Where the lead leaves our steering servo, something has to keep dust out and take tugs before they reach the solder joints. Take the lead's axis at the case's outer face as the datum.

The lead is three round wires of 1.4 mm side by side. It passes through a notch 6.2 wide and 3.0 high, centred on the axis, in an end wall that takes up 0.95 mm with its play. The notch is open at the top until another case part closes it. Inside, a circuit board's edge is 2.0 mm in from the outer face, and the space there is 10 mm wide. The lead turns sharply just outside the case. Use is dry and dusty, with some grease inside. Quantity: 20,000 a year.

Sealing, gripping and bending all ask for rubber, and the grease inside points to NBR. It is pressed in a split mould, with a loose core for the wires' slot.

The neck is 6.6 x 3.4 mm, 0.4 more than the notch each way, so closing the case squeezes it tight. The slot is 4.0 x 1.2 mm for wires that measure 4.2 x 1.4, so the same rubber grips the lead.

Against tugs, an anchor 8.6 mm wide sits behind the 6.2 mm notch. It is 0.8 mm thick and ends 1.75 mm in, just short of the board. Outside, a 7.6 x 4.2 mm flange covers the notch's edges and runs out into a nose 2.8 mm long, tapering to 6.2 x 3.2. The nose moves the lead's bend away from the wall's edge.

The model, in FreeCAD:

```python
"""Grommet."""

import math

import FreeCAD as App
import Part
from FreeCAD import Vector

COVER_WALL = 0.9
LAP_PLAY = 0.05
LEAD_IN = 0.3
WIRE_D = 1.4
NECK_W, NECK_H, NECK_SQUEEZE, LEAD_SQUEEZE = 6.2, 3, 0.4, 0.2  # the notch, and what the rubber gives in it and round the lead
FLANGE_W, FLANGE_T, FLANGE_H, ANCHOR_W, NOSE_L, NOSE_W, NOSE_H = 7.6, 0.8, 4.2, 8.6, 2.8, 6.2, 3.2


def rounded_rectangle(x, width, height, radius, z=0):
    """Wire across the lead at x, centred on height z."""
    dy, dz = width / 2 - radius, height / 2 - radius
    arcs = []
    for i, (cy, cz) in enumerate([(dy, dz), (-dy, dz), (-dy, -dz), (dy, -dz)]):
        angles = [math.radians(90 * i + a) for a in (0, 45, 90)]
        arcs.append([Vector(x, cy + radius * math.cos(a), z + cz + radius * math.sin(a)) for a in angles])
    edges = []
    for i, arc in enumerate(arcs):
        edges.append(Part.Arc(*arc).toShape())
        edges.append(Part.LineSegment(arc[2], arcs[(i + 1) % 4][0]).toShape())
    return Part.Wire(edges)


# The lead runs along X; the origin is on the lead's axis, at the case's outer face
nose = Part.makeLoft([
    rounded_rectangle(-NOSE_L, NOSE_W, NOSE_H, NOSE_H / 2 - LEAD_IN),
    rounded_rectangle(0, FLANGE_W, FLANGE_H, FLANGE_T),
], True, True)

neck_w, neck_h = NECK_W + NECK_SQUEEZE, NECK_H + NECK_SQUEEZE
neck = Part.makeBox(COVER_WALL + LAP_PLAY, neck_w, neck_h, Vector(0, -neck_w / 2, -neck_h / 2))

anchor_h = (FLANGE_H + neck_h) / 2
anchor = Part.Face(
    rounded_rectangle(COVER_WALL + LAP_PLAY, ANCHOR_W, anchor_h, LEAD_IN, (anchor_h - FLANGE_H) / 2)
).extrude(Vector(FLANGE_T, 0, 0))

r = (WIRE_D - LEAD_SQUEEZE) / 2
c = (3 * WIRE_D - LEAD_SQUEEZE) / 2 - r
slot = Part.Wire([
    Part.LineSegment(Vector(-NOSE_L, -c, -r), Vector(-NOSE_L, c, -r)).toShape(),
    Part.Arc(Vector(-NOSE_L, c, -r), Vector(-NOSE_L, c + r, 0), Vector(-NOSE_L, c, r)).toShape(),
    Part.LineSegment(Vector(-NOSE_L, c, r), Vector(-NOSE_L, -c, r)).toShape(),
    Part.Arc(Vector(-NOSE_L, -c, r), Vector(-NOSE_L, -c - r, 0), Vector(-NOSE_L, -c, -r)).toShape(),
])
lead = Part.Face(slot).extrude(Vector(NOSE_L + COVER_WALL + LAP_PLAY + FLANGE_T, 0, 0))

grommet = nose.fuse(neck).fuse(anchor).removeSplitter().cut(lead)

result = grommet
Part.show(result)
```
